A small field robot has a frame of two horizontal rectangles, one above the other, and this part is the long side of either. Measured from its rear end, 20 mm square uprights are centred at 10 and 530 mm, and their outer faces end the frame. On the upper rectangle, 20 mm square cross rails meet its inner face at 78, 142, 295, 370 and 434 mm. They bring in two upward loads of 125 N, centred at 110 and 402 mm. Legs, sensors and cable ties also sit along it, and the team will shift several of these after the first trials, with hand tools. It works outdoors in dry weather. Four are needed a year.

The neighbours have to move along the rail after it is built, so drilled holes are the wrong answer. I take 20 × 20 mm extruded profile in 6063-T6 with a 6 mm slot in every face. Slot nuts then hold a neighbour anywhere, and the section matches the uprights and cross rails.

The length is 540 mm, flush with the outer faces of the uprights. Between uprights 520 mm apart, the two 125 N loads bend it with at most 118 N × 128 mm = 15 N·m. The section modulus is about 730 mm³, so the stress is 21 MPa, far below what the alloy bears. Strength doesn't ask for a larger section.

For four pieces, stock profile only has to be sawn to length. The ends stay plain, because everything is held from the slots.

The model, in CadQuery:

```python
"""Side rail."""

import cadquery as cq

BAR = 20
SLOT, LIP, CAVITY, CAVITY_WALL, SLOT_DEPTH, CORE_HOLE, BAR_R = 6.2, 1.8, 11, 3.4, 6.1, 4.2, 1.5
CORE_TAP = 12
LENGTH = 540


def profile_outline():
    """The corners of the slotted section, anticlockwise, as (x, y)."""
    face, floor = BAR / 2, CAVITY / 2 - (SLOT_DEPTH - CAVITY_WALL)
    half = [(face, SLOT / 2), (face - LIP, SLOT / 2), (face - LIP, CAVITY / 2), (face - CAVITY_WALL, CAVITY / 2), (face - SLOT_DEPTH, floor)]
    side, outline = [(x, -y) for x, y in half] + half[::-1] + [(face, face)], []
    for _ in range(4):
        outline += side
        side = [(-y, x) for x, y in side]
    return outline


length = LENGTH
tapped = False

bar = (
    cq.Workplane("XY")
    .polyline(profile_outline())
    .close()
    .circle(CORE_HOLE / 2)
    .extrude(length)
    .edges("(<X or >X) and (<Y or >Y)")
    .fillet(BAR_R)
)
if tapped:
    for z in (0, length):
        bar = bar.cut(cq.Workplane("XY", origin=(0, 0, z)).circle(2.5).extrude(CORE_TAP, both=True))

result = bar
```
